Two ball bearings share one 28 mm bore in a drone motor, and this piece keeps their outer rings apart. With the lower bearing's upper face as zero, the upper bearing begins at 21 mm. The outer rings' end faces reach inward to 23.2 mm diameter; inside that are seals, which mustn't be touched. A part that turns with the shaft at up to 3,700 rpm fills the middle and is 24.6 mm across at its widest. The lower bearing may pass the rotor's full lift of 350 N upward through this piece. Some damp gets in. Plan for 800 a year.

Between a 28 mm bore and a 24.6 mm spinning part there is room only for a thin sleeve. Its outside is 27.9 mm, so it slides in by hand without scoring the bearing seats. Its bore is 25 mm, 0.2 mm clear of the turning part all round and well outside the seals.

That leaves a wall of 1.45 mm and 120 mm² of section. The full 350 N gives 2.9 MPa, so aluminium is ample, and it expands with heat much as an aluminium housing would.

The length of 21 mm and the squareness of the ends matter most, because a crooked end would tilt a bearing ring. So I turn and bore it from tube, part it off and face it to length in soft jaws, which hold the thin wall without pinching it out of round. Tumbling removes the burrs.

CAD program (build123d, mm):

```python
"""Bearing spacer."""

from build123d import *

BEARING_D = 28
BEARING_W = 8
BEARING_AT = (7, 36)


def outline(corners, inset=0):
    """A sketch through corners (x, y) or (x, y, radius)."""
    area = sum(a[0] * b[1] - a[1] * b[0] for a, b in zip(corners, [*corners[1:], corners[0]]))
    with BuildSketch() as sketch:
        Polygon(*[c[:2] for c in corners[::1 if area > 0 else -1]], align=None)
        for corner in corners:
            if len(corner) > 2:
                fillet(sketch.vertices().sort_by_distance((*corner[:2], 0))[0], corner[2])
        if inset:
            offset(amount=-inset)
    return sketch.sketch


def turned(profile):
    """A half section (radius, z), ready to revolve about z."""
    return Plane.XZ * outline(profile)


SPACER_L = BEARING_AT[1] - BEARING_AT[0] - BEARING_W
SPACER_SECTION = [(12.5, 0), (BEARING_D / 2 - 0.05, 0), (BEARING_D / 2 - 0.05, SPACER_L), (12.5, SPACER_L)]
profile = SPACER_SECTION

with BuildPart() as piece:
    revolve(turned(profile), Axis.Z)

result = piece.part
```
